At each front corner of a wheeled robot one piece carries a caster and ties four frame bars together. Datum: the caster's swivel axis; x forward, y outward.
- Bars are 20 mm wide with slots for M5 nuts, their undersides level, 140 mm above the ground: a rail along y = -10; a cross member along x = 65, inward from the rail; an outrigger from (-35, -10), 45° forward and outward; and a corner bar square to it, 122 mm along, running forward and inward.
- The caster stands 135 mm high and has four M5 clearance holes, 60 mm along x by 45 mm along y, in a 3 mm top.
- A leg pushes up with 250 N, 95 mm forward and 136 mm outward of the datum.
- The chassis begins at x = -75.
- The right corner mirrors the left. Six pieces a year, outdoors.

The caster leaves 5 mm under the frame, so a flat 5 mm plate fits with no packing. Laser-cut 6061-T6 suits six a year, and a flat piece turned over serves the other side. That rules out countersinks, and the caster's four M5 threads run right through.

Seven 5.5 mm holes meet the bars: two on the rail, two on the outrigger, one on the corner bar, and two on the cross member, 58 mm apart, because that bar takes the leg's moment. The outline is a polygon round these holes with 6 mm corners, and a tongue that reaches inward under the cross member.

The weak line crosses the tongue at its outer hole, where about 57 mm of width remains. The rail bears the frame's weight but twists easily, so the leg's moment about it, 250 N x 146 mm or 36.5 N m, passes here to the cross member. That gives 154 MPa even if the bars helped nothing, and 6061-T6 yields at about 275 MPa. At the outrigger's inner hole, 107 mm short of the leg's foot, about 85 mm of width remains, and 27 N m gives 75 MPa. The plate is tumbled to break its edges.

The part in CadQuery (millimetres):

```python
"""Caster plate, as it lies on the left. The caster's swivel axis is at x = 225, y = 150, and the underside at z = 0."""

import cadquery as cq

CLEAR = {2: 2.4, 2.5: 2.9, 3: 3.4, 4: 4.5, 5: 5.5, 6: 6.6, 8: 9}
RAIL_Y = 140
CROSS_X = (-45, 125, 290)
STRUT_X = 190
STRUT_ANGLE = 45
CORNER_AT = 122
CASTER_PLATE = 5
CASTER_X = 225
CASTER_Y = 150
CASTER_BOLTS = (60, 45)


def strut_frame(side):
    """x runs out along the outrigger."""
    return cq.Location((STRUT_X, side * RAIL_Y, 0), (0, 0, 1), side * STRUT_ANGLE)


def caster_plate_spots():
    """On the left: two under the rail, two under the cross member, which takes the leg's moment, two under the outrigger and one under the corner bar."""
    on_strut = lambda x, y: (strut_frame(1) * cq.Location((x, y, 0))).toTuple()[0][:2]
    return [(CASTER_X - 50, RAIL_Y), (CASTER_X + 52, RAIL_Y), (CROSS_X[2], 100), (CROSS_X[2], 42), on_strut(88, 0), on_strut(108, 0), on_strut(CORNER_AT, -36)]


def caster_plate_holes():
    clear = cq.Workplane("XY").pushPoints(caster_plate_spots()).circle(CLEAR[5] / 2).extrude(CASTER_PLATE)
    tapped = (
        cq.Workplane("XY", origin=(CASTER_X, CASTER_Y, 0))
        .rarray(*CASTER_BOLTS, 2, 2)
        .circle(5 / 2)
        .extrude(CASTER_PLATE)
    )
    return clear, tapped


def make_caster_plate():
    clear, tapped = caster_plate_holes()
    return (
        cq.Workplane("XY")
        .polyline([(164, 114), (232, 114), (278, 30), (302, 30), (302, 158), (316, 203), (276, 242), (164, 168)])
        .close()
        .extrude(CASTER_PLATE)
        .edges("|Z")
        .fillet(6)
        .cut(clear)
        .cut(tapped)
    )


result = make_caster_plate()
```
